Two of these are wanted a year, to hold the left front wheel's axle and motor on the steered axle of a small robot car. From the steering pivot, x is forward, y left and z up from the track. A carrier's underside lies at z 9.5, x -13 to 3, out to y 44.5, with M3 threads at (-1.5, 33) and (-8.5, 40.5) and 2 mm dowels at (-10, 32) and (0, 41.5). A hinge strip's underside lies at z 19, x 30.5 to 42.5, with M3 holes at x 36.5, y 22.5 and 37.5. The axle, 4 mm pilot, is at x 0, z 18, on an outer face at y 48.5. The motor, 23.8 mm across with a 6.15 mm boss and M2.6 screws 11.5 mm apart, stands 16.5 mm from it, 14° above forward, and must come off with its 7.4 mm pinion on. At full lock a 21 mm gear, z 17.8 to 20.8, has its centre at (-18.2, 35.6). The tread takes 24 N upward, 58.5 mm outside the face.

The carrier and the hinge strip sit at different heights, so one 2 mm sheet gets two inward flanges: a foot under the carrier and a tab under the strip. It is 5052-H32 aluminium, cut by laser and bent at a 2 mm inside radius, with its axle and motor holes made in a jig afterwards. The dowel holes also wait until it is bent: they are drilled through foot and carrier clamped square together, before the dowels go in, and reamed to 2.02 mm in the foot.

The foot can only be 16 mm long, and that sets the strength: 24 N × 62.5 mm / 10.7 mm³ = 140 MPa, against about 190 MPa at yield. The tab shares some of this, but I don't count on it.

The rear edge slopes forward as it rises, which leaves 3.3 mm to the steering gear's lower edge at full lock.

A 2.6 mm slot lets the motor's shaft out sideways, since the pinion is larger than the 6.2 mm boss hole. It points 55° upward. Along the line from the axle, at 14°, the can would run into the hinge strip.

The model, in CadQuery:

```python
"""Front motor plate left. x starts at the steering pivot and z at the track, but y at the plate's inner face, 46.5 left of the pivot."""

import math
import cadquery as cq

SIDES = (-1, 1)  # the motor's lower and upper screw
SLIP = 0.02
CLEAR = {2: 2.4, 2.5: 2.9, 2.6: 2.9, 3: 3.4}  # clearance holes
DOWEL = 2
MODULE = 0.5
REAR_PINION, REAR_GEAR = (11, 0.4), (55, -0.4)
DRIVE_CENTRES = MODULE * (REAR_PINION[0] + REAR_GEAR[0]) / 2
MOTOR_HOLES = 11.5
MOTOR_SCREW = (2.6, 4)
FRONT_MOTOR_ANGLE = 14
FRONT_D = 36
AXLE_PILOT = (4, 1.2)
PLATE_T, PLATE_BEND, PLATE_LOBE = 2, 2, 12
BOSS_HOLE = 6.2
SHAFT_SLOT, FRONT_SLOT_ANGLE = (2, 2.6), 55  # start and width: a motor comes out through it with its pinion on
FRONT_PLATE_Y = 46.5
FRONT_FOOT, FRONT_FOOT_Y, FRONT_FOOT_Z = (-13, 3), 29, 7.5
FRONT_FOOT_SCREWS, FRONT_FOOT_DOWELS = [(-1.5, 33), (-8.5, 40.5)], [(-10, 32), (0, 41.5)]
FRONT_PLATE_BACK = [(-3, 26), (FRONT_FOOT[0], 12.5)]  # it passes the steering pinion at full lock
FRONT_PLATE_BOTTOM, FRONT_TAB_Y = 8, 18
HINGE_X = 45
HINGE_Z = 21
HINGE_PIN = 2
LEAF_T = 1
STRIP = (-14.5, -2.5)
STRIP_SCREW_Y = (22.5, 37.5)


def polar(r, angle, centre=(0, 0)):
    return centre[0] + r * math.cos(math.radians(angle)), centre[1] + r * math.sin(math.radians(angle))


def elbow(xs, centre, radius, thickness, start, turn):
    """A bend in sheet between two x."""
    inner, outer = ([polar(r, start + turn * t, centre) for t in (0, 0.5, 1)] for r in (radius, radius + thickness))
    return (
        cq.Workplane("YZ", origin=(xs[0], 0, 0))
        .moveTo(*inner[0])
        .threePointArc(inner[1], inner[2])
        .lineTo(*outer[2])
        .threePointArc(outer[1], outer[0])
        .close()
        .extrude(xs[1] - xs[0])
    )


def drive_holes(wheel_d, angles):
    """x, z and diameter of a motor plate's holes for the axle and the motors."""
    axle = (0, wheel_d / 2)
    holes = [(axle, AXLE_PILOT[0])]
    for angle in angles:
        motor = polar(DRIVE_CENTRES, angle, axle)
        holes += [(motor, BOSS_HOLE)] + [(polar(MOTOR_HOLES / 2, angle + s * 90, motor), CLEAR[MOTOR_SCREW[0]]) for s in SIDES]
    return holes


def shaft_slot(motor, angle):
    start, width = SHAFT_SLOT
    end = PLATE_LOBE + 1
    return (
        cq.Workplane("XZ")
        .transformed(offset=(motor[0], motor[1], 0), rotate=(0, 0, angle))
        .moveTo((start + end) / 2, 0)
        .rect(end - start, width)
        .extrude(-PLATE_T)
    )


def flange_holes(points, d, z):
    return (
        cq.Workplane("XY", origin=(0, -FRONT_PLATE_Y, z))
        .pushPoints(points)
        .circle(d / 2)
        .extrude(PLATE_T)
    )


def front_plate_blank():
    knee = FRONT_FOOT_Z + PLATE_T + PLATE_BEND
    tab, tab_top = [HINGE_X + x for x in STRIP], HINGE_Z - HINGE_PIN / 2 - LEAF_T
    shoulder = tab_top - PLATE_T - PLATE_BEND
    motor = polar(DRIVE_CENTRES, FRONT_MOTOR_ANGLE, (0, FRONT_D / 2))
    outline = [(FRONT_FOOT[0], knee), (FRONT_FOOT[1], knee), (FRONT_FOOT[1], knee + 1), (FRONT_FOOT[1] + 2.5, knee + 1), (FRONT_FOOT[1] + 2.5, FRONT_PLATE_BOTTOM),
               (tab[1], FRONT_PLATE_BOTTOM), (tab[1], shoulder), (tab[0], shoulder), (tab[0], shoulder - 1), (motor[0], shoulder - 1),
               polar(PLATE_LOBE, 115, motor), *FRONT_PLATE_BACK]
    lobe = cq.Workplane("XZ").moveTo(*motor).circle(PLATE_LOBE).extrude(-PLATE_T)
    plate = (
        cq.Workplane("XZ")
        .polyline(outline)
        .close()
        .extrude(-PLATE_T)
        .union(lobe)
        .cut(shaft_slot(motor, FRONT_SLOT_ANGLE))
    )
    flanges = ((FRONT_FOOT, FRONT_FOOT_Y, FRONT_FOOT_Z, knee, -90, FRONT_FOOT_SCREWS),
               (tab, FRONT_TAB_Y, tab_top - PLATE_T, shoulder, 0, [(sum(tab) / 2, y) for y in STRIP_SCREW_Y]))
    for xs, inner_y, z, bend_z, start, screws in flanges:
        end_y = inner_y - FRONT_PLATE_Y
        flange = (
            cq.Workplane("XY", origin=(xs[0], end_y, z))
            .box(xs[1] - xs[0], -PLATE_BEND - end_y, PLATE_T, centered=False)
            .edges("|Z and <Y")
            .fillet(2)
            .cut(flange_holes(screws, CLEAR[3], z))
        )
        plate = plate.union(elbow(xs, (-PLATE_BEND, bend_z), PLATE_BEND, PLATE_T, start, 90)).union(flange)
    return plate.cut(flange_holes(FRONT_FOOT_DOWELS, DOWEL + SLIP, FRONT_FOOT_Z))


plate = front_plate_blank()
for centre, d in drive_holes(FRONT_D, [FRONT_MOTOR_ANGLE]):
    plate = plate.cut(cq.Workplane("XZ").moveTo(*centre).circle(d / 2).extrude(-PLATE_T))

result = plate
```
